On a folding chair, the seat's front corners ride on sliders that travel 120.6 mm up the front legs, and this part guides each slider on its leg. The leg is an anodised 20 mm tube whose top stands 121 mm above the slider's brace rivets when the chair is open. Folded, the rivets are level with the leg's top, yet the slider must still run true and come back down without catching. The slider is moulded round this part, with a body from 28 mm above the rivets to 14 mm below, and must not turn or creep on it. Below, the leg is free down to 415 mm under the rivets. The seat pulls the slider inward with up to 300 N. Sand and water get in, and nobody will oil it. 40,000 a year.

When the chair is folded, only leg below the rivets' level is left to guide on, so the guide has to reach well down. I run it 219 mm below the rivets and 28 mm above, 247 mm in all. Folded, 219 mm of leg is still inside.

A moulded bore of that length would need draft: half a degree a side opens it by 2 x 247 x tan 0.5° = 4.3 mm, and the slider would rock. Extruded nylon tube (PA6) has one section throughout and slides dry on anodised aluminium, so I saw it to length.

It is 25 mm outside with a 2.2 mm wall, which gives a 20.6 mm bore and 0.6 mm of play on the leg. Over 219 mm that lets it tilt by only 0.16°. One 4 mm hole drilled across it at the rivets' level fills with plastic when the slider is moulded, and locks the two together.

The part in CadQuery (millimetres):

```python
"""Guide sleeve. An insert in the slider's mould, since a moulded bore of this length would need 4 of draft.

Drawn upside down: z counts downward from the level of the brace rivets.
"""

import cadquery as cq

PIN_HIGH = 469
SLEEVE_D, SLEEVE_WALL, SLEEVE_BOTTOM = 25, 2.2, 250
SLEEVE_KEY_D = 4  # a cross hole, which the slider's melt fills
COLLAR_T = 2
COLLAR_TOP = 499
SLIDER_NECK = COLLAR_TOP - COLLAR_T - PIN_HIGH

below = PIN_HIGH - SLEEVE_BOTTOM

sleeve = (
    cq.Workplane("XY", origin=(0, 0, -SLIDER_NECK))
    .circle(SLEEVE_D / 2)
    .circle(SLEEVE_D / 2 - SLEEVE_WALL)
    .extrude(SLIDER_NECK + below)
)

cross_pin = cq.Workplane("YZ").circle(SLEEVE_KEY_D / 2).extrude(30, both=True)

result = sleeve.cut(cross_pin)
```
